- Holds one landing leg under a drone's hub plate. Datum: where the leg's axis meets the plate's underside; x outward, z up.
- Leg: drawn tube, anodised, 18 mm outside, leaning 21° outward from vertical. Its upper end lies 24 mm down the leg from the datum. It must come out for replacement with a hand key.
- Hub plate: 3 mm thick, with holes for M4 at x = -7 and 15, y = ±6.5.
- A battery tray hangs from the socket by an M5 screw at x = -6.5, y = 0. The screw's 12 mm spacer tube ends at z = -40.
- Hard landing: 147 N upward at the foot, 209 mm outward of the datum.
- Quantity: 1,200 a year.

The socket's top reaches out to x = 21, and the landing load turns it about that edge with 147 x 0.188 = 27.6 N m. The two inner screws pull 28 mm from the edge, with about 490 N each. M4 threads 10 mm deep in 6061 carry that.

One milled block, 24 mm wide, joins the flat top, the slanted bore and a flat pad at z = -40 with an M5 thread for the tray. The bore grips 38 mm of leg and ends in a small ledge on which the tube stands.

A clamp lets the leg come out. A 1.5 mm slit opens the bore's outer side, and an M4 screw through an ear closes it. So that the screw can grip a drawn tube, the bore is only 0.1 mm larger than the leg and is reamed, with a 30° lead-in at the mouth. Inner corners of the profile have 4.5 mm radii.

The part in build123d (millimetres):

```python
"""Leg socket."""

from math import cos, radians, sin, sqrt, tan
from build123d import *

CLEAR_M4 = 4.5
SPLAY = 21
LEG_D = 18
LEG_FROM = 24
HIP_W, HIP_INNER, HIP_OUTER, HIP_MOUTH, HIP_WALL, HIP_PAD = 24, -13, 21, 62, 12.5, -40
HIP_EAR, HIP_EAR_R, HIP_FILLET, HIP_CHAMFER = (42, 16.5), 6, 4.5, 1.5
HIP_SCREWS = [(x, y) for x in (-7, 15) for y in (-6.5, 6.5)]
HIP_BORE, HIP_PILOT, HIP_PILOT_L, HIP_LEAD_IN, HIP_LEAD_ANGLE = LEG_D + 0.1, 17.6, 0.5, 0.5, 30  # the bore is reamed, so that the pinch screw grips the leg
SLIT_W, SLIT_R, SLIT_END = 1.5, 25, (33, 32)
HANGER_X = -6.5
HANGER_TAP_DEPTH = 12
BOTTOM = (Align.CENTER, Align.CENTER, Align.MIN)


def discs(places, d, plane=Plane.XY):
    with BuildSketch(plane) as sketch:
        with Locations(*places):
            Circle(d / 2)
    return sketch.sketch


def level(z):
    return Plane.XY.offset(z)


def turn(point, angle):
    x, y = point
    return x * cos(radians(angle)) - y * sin(radians(angle)), x * sin(radians(angle)) + y * cos(radians(angle))


def on_leg(along, out):
    """x and z in a leg socket, from a distance down the leg and one square to it, outward."""
    return turn((out, -along), SPLAY)


def hip_outline():
    mouth_in, pad_x = on_leg(HIP_MOUTH, -HIP_WALL), -HIP_PAD * tan(radians(SPLAY)) - HIP_WALL / cos(radians(SPLAY))
    knee = (HIP_OUTER, -(HIP_OUTER - HIP_WALL / cos(radians(SPLAY))) / tan(radians(SPLAY)))
    with BuildSketch(Plane.XZ) as sketch:
        Polygon((HIP_INNER, 0), (HIP_INNER, HIP_PAD), (pad_x, HIP_PAD), mouth_in, on_leg(HIP_MOUTH, HIP_WALL), knee, (HIP_OUTER, 0), align=None)
        with Locations(on_leg(*HIP_EAR)):
            Circle(HIP_EAR_R)
        hollows = [(pad_x, HIP_PAD), knee, *[on_leg(HIP_EAR[0] + side * sqrt(HIP_EAR_R**2 - (HIP_EAR[1] - HIP_WALL) ** 2), HIP_WALL) for side in (-1, 1)]]
        fillet([sketch.vertices().sort_by_distance(p)[0] for p in hollows], HIP_FILLET)
    return sketch.sketch


HIP_TAP_DEPTH = 10

mouth, down = on_leg(HIP_MOUTH, 0), on_leg(1, 0)
with BuildPart() as socket:
    extrude(hip_outline(), amount=HIP_W / 2, both=True)
    chamfer([e for face in socket.faces().filter_by(Plane.XZ) for e in face.edges()], HIP_CHAMFER)
    bore = Plane(origin=(mouth[0], 0, mouth[1]), z_dir=(-down[0], 0, -down[1]))
    with Locations(bore):
        Cylinder(HIP_BORE / 2, HIP_MOUTH - LEG_FROM, align=BOTTOM, mode=Mode.SUBTRACT)
        Cone(HIP_BORE / 2 + HIP_LEAD_IN, HIP_BORE / 2, HIP_LEAD_IN / tan(radians(HIP_LEAD_ANGLE)), align=BOTTOM, mode=Mode.SUBTRACT)
    with Locations(bore.offset(HIP_MOUTH - LEG_FROM)):  # the drilled hole runs on past the reamer's ledge, on which the leg stands
        Cylinder(HIP_PILOT / 2, HIP_PILOT_L, align=BOTTOM, mode=Mode.SUBTRACT)
    with Locations(bore.offset(HIP_MOUTH - LEG_FROM + HIP_PILOT_L)):
        Cone(HIP_PILOT / 2, 0, 0.3 * HIP_PILOT, align=BOTTOM, mode=Mode.SUBTRACT)
    with BuildSketch(Plane.XZ):
        SlotCenterPoint(on_leg(SLIT_END[0] + SLIT_R, SLIT_END[1]), on_leg(*SLIT_END), 2 * SLIT_R)
    extrude(amount=SLIT_W / 2, both=True, mode=Mode.SUBTRACT)
    extrude(discs([on_leg(*HIP_EAR)], CLEAR_M4, Plane.XZ), amount=HIP_W, mode=Mode.SUBTRACT)
    extrude(discs([on_leg(*HIP_EAR)], 4, Plane.XZ), amount=-HIP_W, mode=Mode.SUBTRACT)
    extrude(discs(HIP_SCREWS, 4), amount=-HIP_TAP_DEPTH, mode=Mode.SUBTRACT)
    extrude(discs([(HANGER_X, 0)], 5, level(HIP_PAD)), amount=HANGER_TAP_DEPTH, mode=Mode.SUBTRACT)

result = socket.part
```
